Four scrap trays slide side by side under a machine bed, and each must stop dead when it is pushed home. Design what stops them.

Heights are from the floor, distances from the machine's centre line, in the direction in which the trays are pushed. A tray that is home has its upright end wall at 812; the wall is 420 wide and reaches from 20 to 93 high. The trays' middles are 760 apart. Each hangs between two steel runners, 25 wide and 486 apart over their outer sides, which run on past 812 with their undersides at 90. The machine's legs begin at 858.

Reckon with a push of 300 N on one tray, and with slag dust and knocks. 300 a year.

All four end walls stop in one plane, so one straight bar serves them all and needs no lining up tray by tray. I saw it from 30 x 6 flat bar in S235, which welds to the runners, and paint it with the bed.

It hangs under the runners from 90 down to 60 above the floor, so it meets the upper part of each end wall. It is 2766 long, from the first runner's outer side to the last one's. That gives it eight weld points, two beside every tray.

Between a tray's runners it spans 436. A push of 300 N spread over that span gives 300 x 436 / 8 = 16,350 N mm on a section modulus of 180 mm³, or 91 MPa. At 6 thick it ends at 818, well short of the legs.

The model, in CadQuery:

```python
"""Tray stop."""

import cadquery as cq


def inset(span, by):
    return (span[0] + by, span[1] - by)


CABINET_Y = 375
BED_Y = (CABINET_Y, 4360)
TUBE = 100
SILL_Z = 115
BAY = 760
FRAMES = [BED_Y[0] + TUBE / 2 + BAY * k for k in range(6)]
BAYS = [y + BAY / 2 for y in FRAMES[:-1]]
CUT_BAYS = BAYS[:4]
TRAY_X = 812
TRAY_Y = 215
RUNNER, RUNNER_Y = 25, TRAY_Y + 28

front, rear = inset((CUT_BAYS[0], CUT_BAYS[-1]), -RUNNER_Y)

stop = cq.Workplane("XY", origin=(TRAY_X, front, SILL_Z - RUNNER - 30)).box(
    6, rear - front, 30, centered=False
)

result = stop
```
